A hatch in a vehicle's chassis plate gives access to the motors' plugs. This part closes the hatch and carries the power electronics, so that they lift out as one unit. Datum: the hatch's centre, on the plate's top; (rearward, sideways) in mm.

- Hatch 132 mm long and 124 mm wide. The plate ends 88 mm ahead of the centre.
- M5 threads in the plate at (-81, ±65) and (75, ±65).
- Circuit board 68 x 130 mm, its underside 10 mm above the plate, with M3 fixings at (-71, ±61) and (-11, ±61).
- Equipment rail 35 mm wide and 150 mm long, lying crosswise, with M4 fixings at (38, ±50). It carries about 1 kg of devices.
- Other units start 90 mm behind the centre and 102 mm to each side.
- The underside can't be reached once this part is in place.
- 100 a year, indoors.

Everything on top must be screwed down from above, which calls for threads fixed in the tray. I use press-in nuts for the rail and press-in standoffs for the board.

The tray is 3 mm 5052 aluminium, soft enough to take the inserts and light to lift out. It is laser-cut. The insert holes, 5.4 mm for the nuts and 4.2 mm for the standoffs, are reamed afterwards, because a press fit depends on their size.

It measures 170 x 152 mm and stays flat, with no bends. That laps the hatch by 14 mm at the sides and at least 16 mm at the ends, enough to close it and to reach the four fixing threads through 5.5 mm holes. The nuts' heads stand out below, so both lie over the open hatch, where they don't keep the tray off the plate.

The model, in CadQuery:

```python
"""Power tray. Shuts the hatch in the chassis plate. Origin: on its underside, 184 mm ahead of the hatch's centre; x points rearward."""

import cadquery as cq

TRAY_T = 3
BOARD_EDGE = 4
POWER_TRAY_X, POWER_TRAY_SIZE, POWER_TRAY_BOLTS = 181, (170, 152), (156, 130)
POWER_BOARD_AT, POWER_BOARD_SIZE = (143, 0), (68, 130)
DIN_X = 222
DIN_BOLT_Y = 50
CLEAR = {3: 3.4, 4: 4.5, 5: 5.5, 6: 6.6, 8: 9}
CLINCH_HOLE, STANDOFF_HOLE = 5.4, 4.2
QUARTERS = ((1, 1), (-1, 1), (-1, -1), (1, -1))


def grid(pitch, at=(0, 0)):
    """The corners of a hole pattern; a pitch of 0 leaves a pair."""
    return list(dict.fromkeys((at[0] + sx * pitch[0] / 2, at[1] + sy * pitch[1] / 2) for sx, sy in QUARTERS))


def board_holes(size, at=(0, 0)):
    return grid((size[0] - 2 * BOARD_EDGE, size[1] - 2 * BOARD_EDGE), at)


def holes(plate, *patterns):
    """Holes through a plate: (diameter, places)."""
    for d, places in patterns:
        plate = plate.cut(cq.Workplane("XY").pushPoints(places).circle(d / 2).extrude(TRAY_T))
    return plate


POWER_TRAY_HOLES = grid(POWER_TRAY_BOLTS, (POWER_TRAY_X, 0))
DIN_BOLTS = grid((0, 2 * DIN_BOLT_Y), (DIN_X, 0))
POWER_STANDOFFS = board_holes(POWER_BOARD_SIZE, POWER_BOARD_AT)

tray = (
    cq.Workplane("XY")
    .center(POWER_TRAY_X, 0)
    .rect(*POWER_TRAY_SIZE)
    .extrude(TRAY_T)
    .edges("|Z")
    .fillet(5)
)
tray = holes(tray, (CLEAR[5], POWER_TRAY_HOLES), (CLINCH_HOLE, DIN_BOLTS), (STANDOFF_HOLE, POWER_STANDOFFS))

result = tray
```
